In a small outer-rotor motor, one part joins the shaft to the magnet ring and turns with them at 65,000 rpm. Heights are from the ring's top edge, up positive, in mm.

- Ring: 8.9 bore, 9.7 outside. It must run true, with only 0.15 between magnets and stator.
- Twelve magnets, 1.7 wide, are bonded in the ring with their tops at -0.9. They span radii 3.65 to 4.43 and need even spacing.
- Shaft: 1.0 diameter, with a 1.08 knurl from 0 to 2.3.
- The propeller's hub seats at 2.5.
- The fixed bush below ends at -0.2, and the coils at -0.7.
- Torque peaks at 4.2 mN m.
- Cooling air must reach the coils.
- 40,000 a year.

Running true is the hard requirement, so the ring's spigot and the shaft hole are turned in one chucking. Aluminium 6061-T6 keeps the spinning mass low.

The spigot is 8.925 mm, a 0.025 mm press in the ring, with a lead-in at its foot. The shaft hole is 1.0 mm: the shaft's plain end slides through, and only the knurl bites. A 3.0 mm hub gives the hole 2.6 mm of length and ends at the propeller's seat.

Below the spigot a thin skirt is cut into twelve teeth. Their gaps are 1.74 mm wide and 0.5 mm deep, and each locates the top of one magnet, so spacing needs no separate jig.

The web is 0.7 mm thick and stands 0.1 mm above the bush. Three windows between radii 2.15 and 4.0 mm let air through to the coils and leave spokes 1.7 mm wide. Each spoke has a shallow vee groove.

The model, in build123d:

```python
"""Bell cap. The shaft's axis is z, up is positive, and the ring's top edge lies at z = 8.5."""

import math
from build123d import *

SHAFT_D = 1.0
POLES = 12
BELL_D = 9.7
RING_BORE = 8.9
RING_TOP = 8.5
RING_PRESS = 0.025
MAGNET_W = 1.7
SPIGOT_FOOT, CAP_BORE, CAP_UNDER, CAP_TOP, CAP_HUB_D, CAP_CHAMFER = 7.6, 8.0, 8.4, 9.1, 3.0, 0.25
COMB_D, COMB_H, COMB_GAP = 8.8, 0.5, MAGNET_W + 0.04  # the cap's teeth, which space the magnets
SHAFT_HOLE = SHAFT_D
LEAD_IN = 0.12
WINDOW_IN, WINDOW_OUT, SPOKE_W, WINDOW_CORNER = 2.15, 4.0, 1.7, 0.55
FLUTE_IN, FLUTE_OUT, FLUTE_DEPTH = 2.85, 4.0, 0.35
HUB_FOOT = 11.0


def outline(points):
    """A face through (x, y) or (x, y, corner radius)."""
    with BuildSketch(mode=Mode.PRIVATE) as sketch:
        with BuildLine():
            Polyline([p[:2] for p in points], close=True)
        make_face()
        for x, y, radius in (p for p in points if len(p) > 2 and p[2]):
            fillet(sketch.vertices().sort_by_distance((x, y, 0))[0], radius)
    face = sketch.face()
    return face if face.normal_at().Z > 0 else -face


def turned(points):
    """A solid of revolution about z through (radius, z) or (radius, z, corner radius)."""
    with BuildPart(mode=Mode.PRIVATE) as part:
        with BuildSketch(Plane.XZ):
            add(outline(points))
        revolve(axis=Axis.Z)
    return part.part


def bell_windows():
    with BuildSketch(mode=Mode.PRIVATE) as windows:
        Circle(WINDOW_OUT)
        Circle(WINDOW_IN, mode=Mode.SUBTRACT)
        with PolarLocations(WINDOW_OUT, 3):
            Rectangle(2 * WINDOW_OUT, SPOKE_W, mode=Mode.SUBTRACT)
        fillet(windows.vertices(), WINDOW_CORNER)
    return windows.sketch


with BuildPart(mode=Mode.PRIVATE) as flute:  # the slot in each spoke is a 60 degree vee
    for depth, width in ((0, 2 * FLUTE_DEPTH * math.tan(math.radians(30))), (FLUTE_DEPTH - 0.05, 0.06)):
        with BuildSketch(Plane(((FLUTE_IN + FLUTE_OUT) / 2, 0, CAP_TOP - depth))):
            SlotCenterToCenter(FLUTE_OUT - FLUTE_IN, width)
    loft(ruled=True)
with BuildPart() as cap:
    spigot, tip = (RING_BORE + RING_PRESS) / 2, SPIGOT_FOOT - COMB_H
    add(turned([(SHAFT_HOLE / 2, CAP_UNDER), (CAP_BORE / 2, CAP_UNDER), (CAP_BORE / 2, tip), (COMB_D / 2, tip), (COMB_D / 2, SPIGOT_FOOT), (spigot, SPIGOT_FOOT + LEAD_IN), (spigot, RING_TOP), (BELL_D / 2, RING_TOP),
                (BELL_D / 2, CAP_TOP - CAP_CHAMFER), (BELL_D / 2 - CAP_CHAMFER, CAP_TOP), (CAP_HUB_D / 2, CAP_TOP), (CAP_HUB_D / 2, HUB_FOOT), (SHAFT_HOLE / 2, HUB_FOOT)]))
    with BuildSketch(Plane.XY.offset(CAP_UNDER)):
        add(bell_windows())
    extrude(amount=CAP_TOP - CAP_UNDER, mode=Mode.SUBTRACT)
    with PolarLocations(0, 3):
        add(flute.part, mode=Mode.SUBTRACT)
    with BuildSketch(Plane.XY.offset(tip)):
        with PolarLocations(CAP_BORE / 2, POLES):
            Rectangle(1.2, COMB_GAP)
    extrude(amount=COMB_H, mode=Mode.SUBTRACT)

result = cap.part
```
